- Joins an air cylinder to the steel pipe that carries it.
- Datum: the cylinder's flat foot, 49.5 mm across, with six M3 threads on a 42 mm circle, 5.6 mm deep.
- Screws: M3 × 8 socket heads, put in from the pipe's side.
- Pipe: 304, 33 mm outside, 29.7 mm inside, on the same axis. Its end stands 1.7 mm from the datum, and it is welded on.
- A stem housing 28 mm across reaches into the middle and ends 2.5 mm short of the datum. From there its bushing's head, 18 mm across, goes on into the cylinder.
- Air pressure pulls the cylinder away with up to 1,580 N.
- The joint must sit flat after welding.
- Room air; 150 °C at times. Quantity: 400 a year.

Six screws share the 1,580 N, 263 N each, or 52 MPa on an M3 thread's 5.03 mm². The ring they hold can be thin, but not too thin: with threads 5.6 mm deep, an 8 mm screw would bottom under a flange of less than 2.4 mm. I choose 3.2 mm, which puts 4.8 mm of screw into the cylinder.

The pipe stands in a recess 33.1 mm across and 1.5 mm deep, so it is centred before welding. The 1.7 mm left under its end forms the face toward the cylinder. That face is turned true after welding, since the heat will pull it.

The bore matches the pipe's at 29.7 mm, and the rim matches the cylinder's foot at 49.5 mm, with 2 mm of metal outside the 3.4 mm screw holes. It is turned in 304 for the weld to the pipe, then drilled.

The model, in build123d:

```python
"""Pipe flange. z = 0 is the pipe's side; the face on the cylinder's foot, the datum, is at z = 3.2."""

from build123d import *

EDGE = 0.3
SIDE = 0.1
PIPE_D = 33
PIPE_BORE = 29.7
FOOT_D = 49.5
FOOT_T = 3.2
FOOT_CIRCLE = 42
FOOT_HOLE = 3.4
FOOT_HOLES = list(PolarLocations(FOOT_CIRCLE / 2, 6, 30))
PIPE_SOCKET = 1.5
CUT = Mode.SUBTRACT


def disc(d, z0, z1, mode=Mode.ADD):
    """A round boss, or a bore, from z0 to z1."""
    with Locations((0, 0, (z0 + z1) / 2)):
        Cylinder(d / 2, abs(z1 - z0), mode=mode)


def rims(piece, *circles):
    """The round edges of these (diameter, z)."""
    return [e for e in piece.edges().filter_by(GeomType.CIRCLE) for d, z in circles
            if abs(2 * e.radius - d) < 0.01 and abs(e.arc_center.Z - z) < 0.01]


def sleeve(d, bore, length):
    with BuildPart() as p:
        disc(d, 0, length)
        disc(bore, 0, length, CUT)
    return p.part


with BuildPart() as p:
    add(sleeve(FOOT_D, PIPE_BORE, FOOT_T))
    disc(PIPE_D + SIDE, 0, PIPE_SOCKET, CUT)
    chamfer(rims(p, (FOOT_D, 0)), EDGE)
    with Locations(FOOT_HOLES):
        Hole(FOOT_HOLE / 2)

result = p.part
```
